On wet tiles and steep walls a tracked pool robot needs extra grip at its tail. One such part sits at each outer end of the rear roller and turns with it, at 55 rpm.

- Roller core: 46.1 mm across at 110 mm from the robot's middle and 45.3 mm at 149.5 mm, with six evenly spaced keys 1.1 mm high.
- Neighbours along the core: a finned sleeve ends at 107.8 mm, and a fixed boss begins at 152.5 mm.
- The axis lies 35.9 mm above the floor, and the hull leaves a radius of 39.5 mm.
- The robot weighs about 7 N under water; its tracks must keep their contact, and the part must not float it.
- Chlorinated water; 60,000 a year.

Grip at such a small load calls for something very soft that wets through. Open-cell foam does both: it soaks full, so it adds no lift, and it spreads on the tile.

The outside is 72.7 mm across, which puts it 0.5 mm past the floor line. It touches before the tracks do, yet the foam gives way and they still bear. The ring runs from 110 to 149.5 mm, clear of the sleeve on one side and the fixed boss on the other. Edges rounded by 3 mm don't catch and tear.

The 45.2 mm bore is 0.9 mm smaller than the core at the inner end, but only 0.1 mm at the outer. Soft foam varies and swells by more than that, so its stretch alone won't keep the ring from creeping outward along the core's taper. It is therefore also bonded to the core over its whole 39.5 mm, with a flexible waterproof adhesive; a worn ring has to be cut off. Six grooves with sloping flanks sit over the keys and carry the turning force. Foaming it in a closed mould, round a mandrel with the same keys, makes bore and grooves in one step. But the mould leaves a skin that hinders soaking, and two rings full of air, 0.1 litre each, would lift the tail by nearly 2 N. So the ring is moulded 1 mm oversize on the outside and at both ends, and ground to size there to open the cells. The bore keeps its skin, which stops the adhesive from soaking into the foam, and is wiped free of release agent before bonding. The model below shows the finished ring, as ground.

The part in FreeCAD (millimetres):

```python
"""Foam ring. Open-cell foam, which soaks full and grips wet tiles at the roller's outer end."""

import math
import FreeCAD as App
import Part
from FreeCAD import Vector

UP = Vector(0, 0, 1)
BELT_PITCH = 9.1
FRONT_TEETH = 44
REAR_TEETH = 22
BELT_TREAD = 4
WHEELBASE = 289.4  # 97 pitches round both wheels
FRONT_R, REAR_R = (teeth * BELT_PITCH / math.tau for teeth in (FRONT_TEETH, REAR_TEETH))
FRONT = Vector(0, FRONT_R + BELT_TREAD, 0)  # each axle's distance toward the tail, and its height above the floor
TRACK_TILT = -math.degrees(math.asin((FRONT_R - REAR_R) / WHEELBASE))
REAR = FRONT + App.Rotation(UP, TRACK_TILT).multVec(Vector(WHEELBASE, 0, 0))
FOAM_PRESS = 0.5
CORE_R = 23
CORE_KEYS = 6
ROLLER_END = 151.5
FOAM_X = 110


def key_ways(z0, z1):
    """Their flanks slope, so that they find the core's keys."""
    points = [(CORE_R - 1, -2.5), (CORE_R + 1.5, -1.2), (CORE_R + 1.5, 1.2), (CORE_R - 1, 2.5)]
    corners = [Vector(x, y, z0) for x, y in points]
    groove = Part.Face(Part.makePolygon(corners + corners[:1])).extrude(Vector(0, 0, z1 - z0))
    return [groove.rotated(Vector(0, 0, 0), UP, 360 * k / CORE_KEYS) for k in range(CORE_KEYS)]


# Drawn as ground: it is moulded 1 mm larger on the outside and at both ends
foam = Part.makeCylinder(REAR.y + FOAM_PRESS, ROLLER_END - 2 - FOAM_X, Vector(0, 0, FOAM_X))
foam = foam.makeFillet(3, [e for e in foam.Edges if isinstance(e.Curve, Part.Circle)])
# The bore keeps its skin and is bonded to the core, whose taper would let it creep outward
foam = foam.cut([Part.makeCylinder(CORE_R - 0.4, ROLLER_END), *key_ways(0, ROLLER_END)])

result = foam
Part.show(result)
```
